A vibrator motor is bolted to a folded channel that stands legs down on a closed plate, so no spanner gets underneath. Provide the threads for its bolts. Measure from the middle of the motor's foot.

- Four M8 bolts at 45 each side and 64 fore and aft. They reach 9 mm below the channel's top wall.
- The wall's underside is flat out to 54 each side, where the bend begins. Below it 30 mm is free. The channel is 212 long and open at the rear.
- The motor shakes with 2 kN at 50 Hz. Its shaft lies crosswise, 62 above the underside of the foot.
- Cement splash; the threads must be replaceable.
- Both sides are alike: 120 sets a year, one for each side.

Loose nuts would turn and fall inside the channel. A bar with both threads in it can't turn, slides in from the rear and is held by the first bolt, so a worn thread costs one cheap part.

It is sawn from S235 flat, 16 × 10, 160 mm long, with two M8 threads 128 apart. The width comes from the bend: centred on the bolts at 45, a 16 mm bar reaches 53, just inside the flat, and so bears fully. A 20 mm bar would reach 1 mm into the radius.

Ten millimetres of thickness takes all 9 mm of bolt. The vibrator's force turns with its shaft. Upward it adds 2,000 / 4 = 500 N a bolt; fore and aft it tips the motor and adds 2,000 × 62 / (4 × 64) = 484 N. The two peak a quarter turn apart, so a bolt sees at most √(500² + 484²), about 700 N, little beside the tightening force. Plain threads can still shake loose, so the bolts go in with medium-strength thread locker, which a spanner can break. Bolts that have been out are cleaned and get fresh locker. The ends run 16 mm past the threads' centres, which gives fingers something to hold. Zinc plating keeps the threads free in the wet.

CAD program (CadQuery, mm):

```python
"""Nut bar. It slides under the channel's top wall from behind and takes two of the vibrator's bolts.
The origin is the middle of its top face, which bears on the wall, 45 mm to one side of the middle of the motor's foot."""

import cadquery as cq


def corners_of(x, y):
    return [(-x, -y), (x, -y), (x, y), (-x, y)]


VIBRATOR_BOLTS = corners_of(45, 64)
NUT_BAR = (16, 160, 10)

result = (
    cq.Workplane("XY")
    .rect(NUT_BAR[0], NUT_BAR[1])
    .extrude(-NUT_BAR[2])
    .pushPoints([(0, y) for x, y in VIBRATOR_BOLTS if x > 0])
    .hole(8, NUT_BAR[2])  # M8; the bolts go in with medium-strength thread locker
)
```
